Close the back of a potted clamp housing. The same lid must fit both housings of a clamp, so 4,000 are needed a year.

Take the housing's rim as datum. The rim is 114 × 32 mm outside with 4 mm corners, and its opening is 110.8 × 28.8 mm. Wire splices lie in the potting under the middle of the lid, in a space 3.1 mm deep above the ferrite. At one end of one housing a rubber cable sleeve sits in a slot open to the rim; its inner flange, 1.5 mm thick, stands against the inside of the end wall with its top 1.5 mm below the rim, and must not ride up.

The lid goes on after potting and is never opened again. It insulates a circuit at up to 340 V, near a bearing at 200 °C, and is handled with oily gloves.

Glass-filled PPS keeps its shape beside a 200 °C ring and insulates the coil circuit. One moulded lid, symmetrical end to end, serves both housings, so a single tool makes all 4,000.

The plate matches the 114 × 32 mm rim and is 1.6 mm thick. Its edge has 2° of draft and a 1.2 mm round on the outside, where a glove meets it.

A lip on the underside locates the lid while the adhesive cures. It is 110.4 × 28.4 mm outside, 0.2 mm clear of the opening on every side, 1.2 mm thick and 1.5 mm deep. That depth brings it just onto the top of the cable sleeve's flange, so the lid also keeps the sleeve down in its slot. The lip is only a frame: inside it the underside is flat, which leaves the full 3.1 mm for the splices. As it never comes off, the lid is bonded and needs no screws or bosses.

The part in build123d (millimetres):

```python
"""Jaw lid."""

from build123d import *

LIP_H, LIP_PLAY = 1.5, 0.2
JAW_L = 114
JAW_T = 32
JAW_R = 4
JAW_WALL = 1.6

with BuildPart() as lid:
    with BuildSketch():
        RectangleRounded(JAW_L, JAW_T, JAW_R)
    extrude(amount=JAW_WALL, taper=2)
    fillet(lid.edges().group_by(Axis.Z)[-1], 1.2)
    with BuildSketch():  # lip
        for inset, mode in ((JAW_WALL + LIP_PLAY, Mode.ADD), (JAW_WALL + LIP_PLAY + 1.2, Mode.SUBTRACT)):
            RectangleRounded(JAW_L - 2 * inset, JAW_T - 2 * inset, JAW_R - inset, mode=mode)
    extrude(amount=-LIP_H)

result = lid.part
```
